Design the fixed housing of the pump's shaft seal. It closes the hole in the pump head and holds the stationary seal face.

The head's flat top is the datum. Its bore is 80 mm, with four M10 threads, 16 mm deep, on a 102 mm circle. The stationary face is a ceramic ring of 58 mm diameter, 15 mm long, whose running face must lie 13 mm below the datum. O-rings 75 × 3 and 58 × 3 seal the head's bore and the ceramic ring. A sleeve of 39 mm diameter turns in the middle at 2975 rpm.

The rotating collar's underside is 14 mm above the datum. Two setting clips, 2 mm thick, lie under it and pivot on M5 screws 46 mm from the axis, on opposite sides.

Water at 25 bar and 80 °C, perhaps chlorinated, pushes up between 22 and 40 mm radius. For a seal change the housing leaves through a window with 71 mm to each side of the axis. 1,500 a year.

Water pushes this part upward with 2.5 × π × (40² − 22²) = 8.8 kN, or 2.2 kN for each M10 screw. It is turned from a slice of solid 316 round bar, 125 mm in diameter, and drilled through; hollow bar of that size has a bore wider than the ceramic pocket. Spigot, ceramic pocket and both O-ring grooves are cut in one chucking, so the seal face sits true to the head's bore.

The spigot has 0.04 mm radial clearance and reaches 10 mm into the head. The pocket's floor lies 2 mm above the datum; with a 15 mm ring, this puts the running face 13 mm below it. The grooves leave each 3 mm O-ring 2.3 mm of room, a squeeze of 0.7 mm.

Above the pocket the bore narrows to 42 mm. That holds the ceramic ring against the pressure and still clears the sleeve by 1.5 mm.

The flange is 12 mm thick, which leaves exactly the clips' 2 mm under the collar. Its 61 mm radius takes the screw heads and passes the window with 10 mm to spare on each side.

CAD program (build123d, mm):

```python
"""Seal flange."""

import math
from build123d import *

SEAL_BORE_R = 40
SEAL_PCD = 102
SEAL_SCREW_HOLE = 11
SEAL_FLANGE_R, SEAL_FLANGE_T, SEAL_SPIGOT, CARTRIDGE_GROOVE = 61, 12, 10, (37.7, -6.9, -3.1)
SEAT_R, SEAT_FLOOR, SEAT_GROOVE = 29, 2, (31.3, -5.9, -2.1)
FACE_BORE_R = 21
CLIP_R = 46
CUT = Mode.SUBTRACT


def around(count, r=0, z=0, start=0):
    return [Rot(0, 0, start + 360 * k / count) * Pos(r, 0, z) for k in range(count)]


CLIP_PLACES = around(2, CLIP_R, SEAL_FLANGE_T)


def rounded(points):
    """For each corner of a closed line its point, or the start, middle and end of its arc."""
    spots, result = [Vector(*point[:2]) for point in points], []
    for k, (spot, (_, _, *radius)) in enumerate(zip(spots, points)):
        if not any(radius):
            result.append([spot])
            continue
        back, ahead = ((spots[(k + step) % len(spots)] - spot).normalized() for step in (-1, 1))
        half = math.radians(back.get_angle(ahead)) / 2
        reach, bow = radius[0] / math.tan(half), radius[0] / math.sin(half) - radius[0]
        result.append([spot + back * reach, spot + (back + ahead).normalized() * bow, spot + ahead * reach])
    return result


def outline(*points, on=Plane.XZ):
    bends = rounded(points)
    with BuildSketch(on) as sketch:
        make_face([*[Edge.make_three_point_arc(*bend) for bend in bends if bend[1:]],
                   *[Edge.make_line(a[-1], b[0]) for a, b in zip(bends, [*bends[1:], bends[0]]) if (a[-1] - b[0]).length > 1e-6]])
    return sketch.sketch


def turned(*points):
    with BuildPart() as body:
        revolve(outline(*points), Axis.Z)
    return body.part


def ring(inner, outer, height, z=0):
    return turned((inner, z), (outer, z), (outer, z + height), (inner, z + height))


def groove_in(wall, groove):
    """The room of a groove in a wall of this radius."""
    floor, low, high = groove
    return ring(*sorted((floor, wall + math.copysign(0.5, wall - floor))), high - low, low)


def copies(shape, places):
    return [place * shape for place in places]


def drills(places, d, depth, lead=1):
    """Drilled holes with their points; the places' z axes point out of the metal."""
    return copies(turned((0, lead), (d / 2, lead), (d / 2, -depth), (0, -depth - 0.3 * d)), places)


spigot, pocket = SEAL_BORE_R - 0.04, SEAT_R + 0.1
with BuildPart() as flange:
    add(turned((pocket + 0.7, -SEAL_SPIGOT), (spigot - 0.7, -SEAL_SPIGOT), (spigot, 1.5 - SEAL_SPIGOT), (spigot, 0), (SEAL_FLANGE_R, 0),
               (SEAL_FLANGE_R, SEAL_FLANGE_T - 1), (SEAL_FLANGE_R - 1, SEAL_FLANGE_T), (FACE_BORE_R, SEAL_FLANGE_T), (FACE_BORE_R, SEAT_FLOOR),
               (pocket, SEAT_FLOOR), (pocket, 1.5 - SEAL_SPIGOT)))
    add([groove_in(spigot, CARTRIDGE_GROOVE), groove_in(pocket, SEAT_GROOVE)], mode=CUT)
    add([*drills(around(4, SEAL_PCD / 2, SEAL_FLANGE_T, 45), SEAL_SCREW_HOLE, SEAL_FLANGE_T), *drills(CLIP_PLACES, 5, SEAL_FLANGE_T)], mode=CUT)

result = flange.part
```
